- Does two jobs at the bottom of a pole-top switch: backs a soft copper terminal strap and stops the blade when it swings open.
- Datum: the hinge bolt's axis and the strap's top face; x toward the blade, z up.
- The strap is 30 mm wide. Its flat has its underside at z = −3, and its leg hangs with the blade-side face at x = −20.
- Two M10 cup-head bolts pass through: one upward at the datum, one through the leg at z = −25. Each has a 10.4 mm square neck, 4 mm long. Only the nuts may need a spanner.
- A lug on the blade, 13 mm wide, arrives from below and strikes at x = −11, z = −58. A freely dropped blade gives about 2 kN, directed up and within 10° of the strap's leg.
- The blade's fitting swings to x = 24, and below z = −30 to x = −4.
- Make 30,000 a year, to last 30 years outdoors.

The copper strap would bend under a 2 kN blow, so a separate steel piece takes it. No current needs to pass through it, which allows S235 strip, pierced and bent in a progressive die and galvanised.

- **Leg:** it stands flat against the strap's blade side and backs it under the clamp. The blow runs nearly along it, so it works mostly in compression.
- **Foot:** the last 12 mm turns 45° toward the blade, which puts its lower edge in the lug's path. The blow passes about 5 mm from the bend: 2 kN × 5 mm = 10 N m, or 130 MPa in the 30 × 4 mm section, against a yield of 235.
- **Square holes:** 11.2 mm across, they hold the bolts' 10.4 mm necks, so one spanner on the nut is enough. The 4 mm thickness uses the neck's whole length.
- **Front edge:** the flat ends at x = 16, clear of the swinging fitting.
- An 8 × 4 mm slot sits below the clamp hole.

CAD program (build123d, mm):

```python
"""Stop bracket. Backs the copper terminal strap under the clamp; its foot stops the open blade."""

from math import cos, radians, sin
from build123d import *

def step(point, length, angle):
    """The point that lies length further on, at angle above +x."""
    return point[0] + length * cos(radians(angle)), point[1] + length * sin(radians(angle))


SQUARE_HOLE = 11.2
EDGE_R = 3
STRAP_W, STRAP_T, STRAP_R, STOP_T, STOP_X, LOW_CLAMP = 30, 3, 4, 4, -18, -25
STOP_KNEE = (STOP_X, -48)
STOP_LINE = [(16, -STRAP_T - STOP_T / 2), (STOP_X, -STRAP_T - STOP_T / 2), STOP_KNEE, step(STOP_KNEE, 12, -45)]
SLOT_L, SLOT_W, SLOT_DROP = 8, 4, 13


def strip(line, thickness, radius, width, last_radius=None):
    """Bent strip along a middle line in XZ."""
    radii = [radius] * (len(line) - 3) + [last_radius or radius]
    with BuildPart() as part:
        with BuildSketch(Plane.XZ):
            with BuildLine():
                FilletPolyline(*line, radius=[r + thickness / 2 for r in radii])
            trace(line_width=thickness)
        extrude(amount=width / 2, both=True)
    return part.part


def end_corners(part, end, thickness):
    """The two short edges at one end of a strip."""
    return [e for e in part.edges() if abs(e.length - thickness) < 0.01 and (Vector(e.center().X, e.center().Z) - Vector(end)).length < 0.01]


line = STOP_LINE
thickness = STOP_T

with BuildPart() as part:
    add(strip(line, thickness, STRAP_R, STRAP_W))
    fillet(end_corners(part, line[0], thickness) + end_corners(part, line[-1], thickness), EDGE_R)
    x, z = line[1]
    with Locations((0, 0, z), (x, 0, LOW_CLAMP)):
        Box(SQUARE_HOLE, SQUARE_HOLE, SQUARE_HOLE, mode=Mode.SUBTRACT)
    with BuildSketch(Plane.YZ.offset(x)), Locations((0, LOW_CLAMP - SLOT_DROP)):
        SlotOverall(SLOT_L, SLOT_W)
    extrude(amount=thickness, both=True, mode=Mode.SUBTRACT)

result = part.part
```
